The stem carries a finger handle's torque, up to 3 N·m, down to the ball of a coolant valve, and 15 bar must never be able to push it out. Heights are from the ball's centre. The 10.5 mm ball has a slot 3.2 x 8 mm with its floor at 2; the body's hole is 7.3 mm up to 6.6; the bonnet, fitted after the stem, has a 9.6 mm recess up to 8.5 holding a 0.7 mm thrust washer, then a 7.1 mm hole and packing of 6.92 mm bore from 9.5 to 11.3. The handle's hole, 7.2 mm with flats 4.1 mm apart, spans 13.2 to 16, a 0.46 mm disc with a 7.2 mm hole and then a 1.2 mm M5 spring washer lie on top of that, and an M5 locking nut sits from 17.7 to 22.7 and pulls with 230 N; 3,000 stems are needed a year.

Blow-out settles the shape. A 9.4 mm collar, from 6.8 to 7.8 mm, bears on the thrust washer and cannot pass the bonnet's hole, so the stem goes in from above before the bonnet.

The shank is 7 mm, turned in one chucking with the collar, so that the packing's 6.92 mm bore grips a true surface. At the foot, a tang 3.1 mm thick reaches down to 2.55 mm, which puts 2.45 mm of it into the middle of the slot. At the top, flats 4 mm apart drive the handle over 5.7 x 2.56 mm, at about 140 MPa mean for 3 N·m. I use cold-drawn 316, which yields at 310 MPa.

The flats run on through the M5 thread. What remains carries the nut's 230 N at under 20 MPa. The end stands 0.8 mm proud of the nut, so the locking insert is fully engaged.

CAD program (CadQuery, mm):

```python
"""Stem."""

import cadquery as cq

TIP_CHAMFER = 1
PLAY = 0.1  # on the diameter of what slips into a bore
SLOT_W = 3.2
STEM_THREAD = 5
STEM_TOP = 23.5
STEM_D, STEM_AF, FLATS_Z = 7, 4, 12.5
TANG_Z, TANG_TOP = 2.55, 5.5
COLLAR_D, COLLAR_Z, COLLAR_TOP = 9.4, 6.8, 7.8
TAKE_UP = 0.5  # travel left to the nut, until its washer lands on the stem's shoulder
DISH_Z = 16
DISC_T = 0.46
WASHER_Z = DISH_Z + DISC_T
SHANK_TOP = WASHER_Z - TAKE_UP


def section(points, plane="XZ"):
    """Half section of a round feature, from (diameter, length) points."""
    return cq.Workplane(plane).polyline([(d / 2, z) for d, z in points]).close()


STEM_OUTLINE = [(STEM_D, TANG_Z), (STEM_D, COLLAR_Z), (COLLAR_D, COLLAR_Z), (COLLAR_D, COLLAR_TOP), (STEM_D, COLLAR_TOP),
                (STEM_D, SHANK_TOP - 2 * PLAY), (STEM_D - 2 * PLAY, SHANK_TOP), (STEM_THREAD, SHANK_TOP),
                (STEM_THREAD, STEM_TOP - TIP_CHAMFER / 2), (STEM_THREAD - TIP_CHAMFER, STEM_TOP)]

# Stem and ball are cut from cold-drawn bar (yield 310 MPa); at 3 N m the tang's corners bear 250 MPa
stem = section([(0, TANG_Z)] + STEM_OUTLINE + [(0, STEM_TOP)]).revolve(360, (0, 0, 0), (0, 1, 0))
for width, start, end in ((SLOT_W - PLAY, TANG_Z, TANG_TOP), (STEM_AF, FLATS_Z, STEM_TOP)):
    stem = stem.cut(
        cq.Workplane("XY", origin=(0, 0, start))
        .rarray(width + STEM_D, 1, 2, 1)
        .rect(STEM_D, STEM_D)
        .extrude(end - start)
    )

result = stem
```
